Pull-out debris basket of a floating pool skimmer. Frame: x forward, y port, z up from the keels, mm.
- Slides on ledges: top z 39.5, edges y ±134.3. Groove 2.9 high, backs y ±139.6, rear stops x -94. Its roof rises ahead of x 118.
- Each ledge has a 6 mm gap at x 131, free for keeping the basket home.
- A rotor turns above: lowest point x 170, z 44, y ±124.
- Water surface z 57; water enters over the front edge, 20 to 30 deep.
- Flap: 3 mm rod at x 159, z 31, ends y ±132.9; blade 36 long, gap 10 wide amidships; a cheek near each end, y ±127.2 to 129.6, whose front face stands upright 1.7 ahead of the rod's axis when the flap is raised; must stop lying aft and at 55 degrees up.
- Filter cloth 0.2 thick: 190 x 261 in the floor, centred x 36.5; 30 x 246 behind.
- Holds 0.5 kg of wet leaves; comes out by hand under 35 N.
- Chlorinated water; 20,000 a year.

Polypropylene stands chlorine and can flex in a catch, so one moulding does everything, shot round the two cloths. Floor bars 3.3 mm wide in a rhomb lattice carry the floor cloth and leave well over half of it open, and four crossed windows open the sloping rear wall.

The top is at z 41.9, about 2 mm under the rotor. The front lip at z 32 lies 25 mm deep. Side flanges 2.4 mm thick run in the 2.9 mm groove, and their rear corners taper to find it.

A slit frees a tongue in each flange, 15 mm from root to nose. Lifting it 1.8 mm takes about 10 N and strains the root by 2.9 per cent. With 38 degree slopes the pair releases at roughly 23 N wet and 28 N dry; rubbing under the groove's roof adds up to 6 N.

Under the lip is a finger recess of 90 x 18 mm. The flap's rod springs into two side bores, with a hook over its middle, and blocks beside the mouth stop it when raised.

CAD program (CadQuery, mm):

```python
"""Tray."""

import math
import cadquery as cq

DRAFT = 0.6
RAIL_REAR = -94
CATCH_X, CATCH_GAP = 131, 6
TRAY_Z, TRAY_TOP, TRAY_FLOOR, TRAY_WALL = 14, 41.9, 3, 2.4
TRAY_REAR, TRAY_HEEL, TRAY_FRONT, LIP_Z = RAIL_REAR, -63, 166, 32
TRAY_NOSE = [(146, TRAY_Z, 28), (165, 27, 7)]
TRAY_DRAFT, TRAY_Y, TRAY_FLANGE_Y = 4, 133.8, 139
TRAY_LEAD = (16, 5)  # the flange's rear corners taper
TRAY_SLOPE = 48
LATTICE_X, LATTICE_PITCH, LATTICE_ROWS, LATTICE_STEP, RHOMB_W, BAR = -56.5, 31, 6, 42.2, 14.2, 3.3
LONG_RIB_Y, LONG_RIB = 64.5, 2.6
WINDOW_X, WINDOWS_Y = (-83, -66), ((2.2, 62.3), (66.7, 119))
GRIP_X, GRIP_L, GRIP_W, GRIP_TOP = 148, 18, 90, 29
REAR_RIB_H = 4  # the long ribs run on up the rear wall
MESH_T, MESH_LAP = 0.2, 4  # the lap allows for the mould's shrinkage scale
MESH_ROOM = 0.225  # the mesh's thickness with its play in the mould
TONGUE_ROOT, TONGUE_END, TONGUE_GAP, CATCH_H = 116, 135, 7, 1.8
CATCH_SLOPE, CATCH_Y, CATCH_PAD = 38, 137.6, 0.35  # both slopes of the nose, and its outer end; a pad behind it keeps the tray down
FLAP_X = 159
FLAP_Z = 31
FLAP_PIN = 3
FLAP_Y = 130
FLAP_STOP_W = 3.8
FLAP_HOOK_W = 6
FLAP_HOOK_T = 2
FLAP_PLAY = 0.25
rise = lambda degrees: math.tan(math.radians(degrees))
TRAY_FLANGE_Z = TRAY_TOP - TRAY_WALL
MESH_Z = (TRAY_FLOOR - MESH_T) / 2
LATTICE_L, LATTICE_Y = LATTICE_ROWS * LATTICE_PITCH, 3 * LATTICE_STEP
FLOOR_MESH_SIZE = (LATTICE_L + MESH_LAP, 2 * (LATTICE_Y + MESH_LAP))
REAR_MESH_SIZE = (30, 2 * (WINDOWS_Y[1][1] + MESH_LAP))


def rounded(block, corners):
    """The block with the edges centred on these points rounded: (point, radius)."""
    for point, radius in corners:
        if radius:
            block = block.edges(cq.selectors.NearestToPointSelector(point)).fillet(radius)
    return block


def drafted(plan, z0, z1, degrees=DRAFT, grown=0, radius=0):
    """The plan (x0, x1, y0, y1) at z0, grown all round, and narrowing toward z1 by the draft; a negative draft widens it."""
    x0, x1, y0, y1 = plan
    if degrees < 0:  # drawn from its wide end
        grown += abs(z1 - z0) * rise(-degrees)
        z0, z1, degrees = z1, z0, -degrees
    outline = cq.Sketch().rect(x1 - x0 + 2 * grown, y1 - y0 + 2 * grown)
    if radius:
        outline = outline.vertices().fillet(radius + grown)
    return (
        cq.Workplane("XY", origin=((x0 + x1) / 2, (y0 + y1) / 2, z0))
        .placeSketch(outline)
        .extrude(z1 - z0, taper=degrees)
    )


def upright(plan, z0, z1):
    """A plan (x, y, radius) drawn up from z0 to z1."""
    block = cq.Workplane("XY", origin=(0, 0, z0)).polyline([(x, y) for x, y, _ in plan]).close().extrude(z1 - z0)
    return rounded(block, [((x, y, (z0 + z1) / 2), r) for x, y, r in plan])


def across(profile, y0, y1, under=0):
    """A side view (x, z, radius), moved inward by under, drawn out from y0 to y1."""
    side = cq.Workplane("XZ", origin=(0, y0, 0)).polyline([(x, z) for x, z, _ in profile]).close()
    if under:
        side = side.offset2D(-under, "intersection")
    return rounded(side.extrude(y0 - y1), [((x, (y0 + y1) / 2, z), r and r - under) for x, z, r in profile])


def openings(cells, by, depth):
    """Outlines on the tray's underside, each moved inward on its own, drawn up."""
    wires = []
    for cell in cells:
        outline = cq.Wire.makePolygon([(x, y, TRAY_Z) for x, y in cell], close=True)
        wires.extend(outline.offset2D(-by, "intersection"))
    return cq.Workplane("XY", origin=(0, 0, TRAY_Z)).newObject(wires).toPending().extrude(depth)


def pair(shape):
    return shape.mirror("XZ", union=True)


def tray_body(under=0):
    """The tray's outer form, so far above its underside."""
    top = TRAY_TOP + 10
    profile = [(TRAY_HEEL - (top - TRAY_Z) / rise(TRAY_SLOPE), top, 0), (TRAY_HEEL, TRAY_Z, 0), *TRAY_NOSE, (TRAY_FRONT + 0.5, top, 0)]
    wall = under * TRAY_WALL / TRAY_FLOOR
    sides = drafted((-120, 180, -TRAY_Y, TRAY_Y), TRAY_TOP, TRAY_Z - 1, TRAY_DRAFT, -wall)
    return across(profile, -150, 150, under).intersect(sides)


GRIP, GRIP_R = (GRIP_X - GRIP_L / 2, GRIP_X + GRIP_L / 2, -GRIP_W / 2, GRIP_W / 2), 1.5


def tray_mouth(reach=1):
    half = TRAY_Y - TRAY_WALL - 1.5
    return drafted((TRAY_FRONT - 6, TRAY_FRONT + reach, -half, half), LIP_Z, TRAY_TOP + 1, -2)


def grip_pocket(grown=0):
    return drafted(GRIP, TRAY_Z - 1, GRIP_TOP - TRAY_WALL + grown, 2, grown, GRIP_R)


def lattice():
    """The floor's openings: columns of rhombs, every other one half a pitch on, with slanted fields between them."""
    half = LATTICE_PITCH / 2
    depth = TRAY_FLOOR + 0.5
    cells = []
    for column in range(-3, 4):
        y = column * LATTICE_STEP
        for row in range(2 * LATTICE_ROWS + 1):
            x = LATTICE_X + row * half
            wide = (row + column) % 2  # a rhomb of this column is at its widest here
            if wide:
                cells.append([(x - half, y), (x, y - RHOMB_W), (x + half, y), (x, y + RHOMB_W)])
            if column < 3 and row < 2 * LATTICE_ROWS:
                here, there = y + wide * RHOMB_W, y + (1 - wide) * RHOMB_W
                field = LATTICE_STEP - RHOMB_W
                cells.append([(x, here), (x + half, there), (x + half, there + field), (x, here + field)])
    middle = cq.Workplane("XY", origin=(LATTICE_X + LATTICE_L / 2, 0, TRAY_Z))
    return (
        openings(cells, BAR / 2, depth)
        .intersect(middle.rect(LATTICE_L - BAR + 0.2, 2 * LATTICE_Y).extrude(depth))
        .cut(middle.rect(BAR, 2 * LATTICE_Y + 2).extrude(depth))
        .cut(middle.pushPoints([(0, -LONG_RIB_Y), (0, 0), (0, LONG_RIB_Y)]).rect(LATTICE_L, LONG_RIB).extrude(depth))
    )


def rear_windows():
    """Four windows in the rear wall, each with a cross."""
    x0, x1 = WINDOW_X
    panes = []
    for y0, y1 in [*WINDOWS_Y, *((-b, -a) for a, b in WINDOWS_Y)]:
        frame = [(x0 - 1, y0 - 1), (x1 + 1, y0 - 1), (x1 + 1, y1 + 1), (x0 - 1, y1 + 1)]
        for a, b in zip(frame, frame[1:] + frame[:1]):
            panes.append([a, b, ((x0 + x1) / 2, (y0 + y1) / 2)])
    return openings(panes, 1, TRAY_TOP)


def flap_bores():
    return pair(cq.Workplane("XZ", origin=(FLAP_X, FLAP_Y - 0.5, FLAP_Z)).circle(FLAP_PIN / 2 + FLAP_PLAY).extrude(-40))


def hook_window():
    """The way by which the mould's steel reaches the underside of the flap's hook, through the front of the finger recess."""
    rod, roof = FLAP_PIN / 2 + FLAP_PLAY, GRIP_TOP - TRAY_WALL
    blade = drafted((GRIP_X, FLAP_X + 1.2, -FLAP_HOOK_W / 2 - 0.2, FLAP_HOOK_W / 2 + 0.2), FLAP_Z + rod, TRAY_Z, -DRAFT)
    return blade.cut(drafted((GRIP_X - 2, FLAP_X - rod - 0.1, -FLAP_HOOK_W, FLAP_HOOK_W), roof, TRAY_TOP, -DRAFT))


def tray_moulding():
    rod = FLAP_PIN / 2 + FLAP_PLAY
    half = [
        (TRAY_FRONT - 8, TRAY_Y - 2, 0),
        (TRAY_FRONT - 12, TRAY_FLANGE_Y, 3),
        (TRAY_REAR + TRAY_LEAD[0], TRAY_FLANGE_Y, 20),
        (TRAY_REAR, TRAY_FLANGE_Y - TRAY_LEAD[1], 2),
    ]
    flange = upright(half + [(x, -y, r) for x, y, r in reversed(half)], TRAY_FLANGE_Z, TRAY_TOP)
    part = (
        tray_body()
        .union(flange)
        .cut(tray_body(TRAY_FLOOR).cut(grip_pocket(TRAY_WALL)))
        .union(drafted(GRIP, TRAY_Z + 2, GRIP_TOP - 3, -1, TRAY_WALL - 0.7, GRIP_R).intersect(tray_body(1)))
        .cut(grip_pocket())
        .cut(tray_mouth())
    )

    # ribs up the rear wall
    rib = [(TRAY_HEEL + 1, TRAY_Z, 0), (TRAY_HEEL - REAR_RIB_H / 2, TRAY_Z, 2), (TRAY_REAR + 1, TRAY_FLANGE_Z - REAR_RIB_H / 2, 2), (TRAY_REAR + 1, TRAY_FLANGE_Z + 1, 0), (TRAY_REAR + 9, TRAY_FLANGE_Z + 1, 0)]
    for y in (-LONG_RIB_Y, 0, LONG_RIB_Y):
        sides = drafted((-120, 0, y - LONG_RIB / 2 + 0.2, y + LONG_RIB / 2 - 0.2), TRAY_TOP, TRAY_Z - 1)
        part = part.union(across(rib, y - 2, y + 2).intersect(sides))

    # a sprung catch in each flange, ahead of a pad that runs close under the groove's roof
    pad = [(TONGUE_ROOT - 20, TRAY_TOP - 0.5, 0), (TONGUE_ROOT + 1, TRAY_TOP - 0.5, 0), (TONGUE_ROOT - 2, TRAY_TOP + CATCH_PAD, 0), (TONGUE_ROOT - 12, TRAY_TOP + CATCH_PAD, 0)]
    part = part.union(pair(across(pad, TRAY_Y + 1.6, TRAY_FLANGE_Y - 0.5)))
    slit = [(TONGUE_ROOT, TRAY_Y + 0.1, 0.4), (TONGUE_END + TONGUE_GAP, TRAY_Y + 0.1, 0), (TONGUE_END + TONGUE_GAP, 145, 0), (TONGUE_END, 145, 0), (TONGUE_END, TRAY_Y + 1.3, 0), (TONGUE_ROOT, TRAY_Y + 1.3, 0.4)]
    part = part.cut(pair(upright(slit, TRAY_FLANGE_Z - 1, TRAY_TOP + 1)))
    nose = CATCH_GAP / 2 - 0.2
    barb = [(CATCH_X - nose, TRAY_FLANGE_Z, 0), (CATCH_X - nose + CATCH_H / rise(CATCH_SLOPE), TRAY_FLANGE_Z - CATCH_H, 0.8),
            (CATCH_X + nose - CATCH_H / rise(CATCH_SLOPE), TRAY_FLANGE_Z - CATCH_H, 0.8), (CATCH_X + nose, TRAY_FLANGE_Z, 0)]
    part = part.union(pair(across(barb, TRAY_Y + 1.3, CATCH_Y)))

    # the flap's pivots, the hook over its rod, its rest and its stops
    hook = drafted((FLAP_X - rod - FLAP_HOOK_T, FLAP_X + 1, -FLAP_HOOK_W / 2, FLAP_HOOK_W / 2), GRIP_TOP - 1, FLAP_Z + rod + FLAP_HOOK_T, 1)
    rest = cq.Workplane("XY", origin=(GRIP_X - 3, GRIP_W / 2 - 12, GRIP_TOP - 1)).box(2, 8, FLAP_Z - GRIP_TOP + 1, centered=False)
    stop = drafted((FLAP_X + rod, TRAY_FRONT, FLAP_Y - FLAP_STOP_W, TRAY_Y), TRAY_TOP, TRAY_Z, -DRAFT)
    part = (
        part.cut(flap_bores())
        .union(hook)
        .cut(hook_window())
        .union(pair(rest))
        .union(pair(stop.intersect(tray_body(1))))
    )

    # openings
    return part.cut(lattice()).cut(rear_windows())


# the room of the mesh that is moulded in
floor_mesh = (
    cq.Workplane("XY")
    .box(*FLOOR_MESH_SIZE, MESH_ROOM)
    .translate((LATTICE_X + LATTICE_L / 2, 0, TRAY_Z + MESH_Z + MESH_T / 2))
)
rear_mesh = (
    cq.Workplane("XY")
    .box(*REAR_MESH_SIZE, MESH_ROOM)
    .translate((-18.8, 0, MESH_Z + MESH_T / 2))
    .rotate((0, 0, 0), (0, 1, 0), TRAY_SLOPE)  # along the sloping rear wall
    .translate((TRAY_HEEL, 0, TRAY_Z))
)

result = tray_moulding().cut(floor_mesh).cut(rear_mesh)
```
